A benchtop microplate stacker needs 500 right-hand chassis walls a year, each tying floor, magazine deck and arm together under loads up to 50 N. With y back from the unit's front and z up from the bench, its inner face meets the floor (M4 at z 30.5; y 70, 190, 310, 470), the deck (M4 at z 159.5; y 185, 318, 440), two arm beams (M3 at y 24 and 154; z 128, 152), two solenoids (M3 at y 252 and 383; z 107, 122) and a cable clip (M4 at y 120, z 135). Covers seat 3 mm further out, with M4 screws that need threads at y 194 and 476 (z 95, 135) and y 50 and 170 (z 57); a board and its shield pass through at y 344 to 492, z 40 to 65, and panels bound the wall at y 19 and 507.5, z 26 and 164.5, with bends of 1.5 mm inner radius round its lower front and upper rear corners; ahead of y 162 it ends below z 162, like the left wall.

The wall is a flat plate with many holes and no bends, so it is laser-cut from 5052-H32 sheet and powder-coated. The covers' seats leave 3 mm for it, which is ample for 50 N in the plane of the sheet.

Screws that pass through get clearance holes, 4.5 for M4 and 3.4 for M3. The six cover screws need threads, but 3 mm holds only four turns of M4. Those places get 5.4 mm holes for self-clinching nuts, pressed in from inside.

The board's opening runs from y 342 to 494 and z 37 to 67, with 4 mm corners. That leaves 2 mm at each end of the shield and 2 mm above it. Below it a strip 11 mm high remains for the floor screws.

The top edge steps from 164.5 down to 161 ahead of y 162, as on the left wall, where the arm's cover passes above. The two lower corners are treated differently: the front one has a 2 mm chamfer, which clears the panel's bend, and the rear one meets no bend and stays square.

CAD program (OpenSCAD, mm):

```openscad
// Right wall.

$fn = 96;

CLINCH_M4 = 5.4;
Y_IN = 252;  // middle of the plate in the input bay
Y_OUT = 383;  // and in the output bay
SHEET = 1.5;  // panels
SIDE_T = 3;  // walls
HALF = 95;  // half the width over the walls
INSIDE = HALF - SIDE_T;
Y_FRONT = 17.5;
Y_BACK = 509;
FLOOR_Z0 = 26;  // the floor
EDGE_Z = 30.5;  // the screws into its edges
Y_SEAM = 205;
Y_COVER_END = 465;
Z_HEM = 67;
Z_ARM = 162;
DECK_LEDGE = 164.5;
DECK_Y = 162;
PAWL_WEB = 138.5;
PULL_SOLENOID_HOLES = 15;  // between the two holes
SOLENOID_STROKE = 1.7;  // the part of the stroke that is used
SOLENOID_EYE = 23.3;  // the cross hole, drawn in
LINK_PIN = 2;
SOLENOID_Z = PAWL_WEB + LINK_PIN / 2 - SOLENOID_EYE - SOLENOID_STROKE;
BOARD_Y = [280, 346, 490];
BOARD_Z = 40;

// Screw places, as [y, z]
WALL_SCREWS = [for (y = [70, 190, 310, 470]) [y, EDGE_Z]];
SOLENOID_SCREWS = [for (y = [Y_IN, Y_OUT], i = [-1, 1]) [y, SOLENOID_Z + i * PULL_SOLENOID_HOLES / 2]];
DECK_SCREWS = [for (y = [185, 318, 440]) [y, 159.5]];
BEAM_SCREWS = [for (y = [24, 154], z = [128, 152]) [y, z]];
SIDE_COVER_SCREWS = [for (y = [Y_SEAM - 11, Y_COVER_END + 11], z = [95, 135]) [y, z]];
CORNER_COVER_SCREWS = [for (y = [50, 170]) [y, Z_HEM - 10]];
WALL_CLIP_SCREWS = [[120, 135]];

CLEARANCE_M3 = 3.4;
CLEARANCE_M4 = 4.5;

COVER_SCREWS = concat(SIDE_COVER_SCREWS, CORNER_COVER_SCREWS);

ya = BOARD_Y[1] - 4;
yb = BOARD_Y[2] + 4;
za = BOARD_Z - 3;
zb = Z_HEM;

y0 = Y_FRONT + SHEET;
y1 = Y_BACK - 2 * SHEET;
outline = [
    [y0, FLOOR_Z0 + 2],
    [y0 + 2, FLOOR_Z0],
    [y1, FLOOR_Z0],
    [y1, DECK_LEDGE],
    [DECK_Y, DECK_LEDGE],
    [DECK_Y, Z_ARM - 1],
    [y0, Z_ARM - 1]
];

module holes(places, d) {
    for (p = places)
        translate(p) circle(d = d);
}

module window(radius) {
    offset(r = radius) offset(delta = -radius)
        translate([ya, za]) square([yb - ya, zb - za]);
}

module plate() {
    translate([INSIDE, 0, 0])
        rotate([90, 0, 90])
            linear_extrude(height = SIDE_T)
                difference() {
                    polygon(outline);
                    window(4);
                    holes(concat(WALL_SCREWS, DECK_SCREWS, WALL_CLIP_SCREWS), CLEARANCE_M4);
                    holes(concat(BEAM_SCREWS, SOLENOID_SCREWS), CLEARANCE_M3);
                    holes(COVER_SCREWS, CLINCH_M4);
                }
}

plate();
```
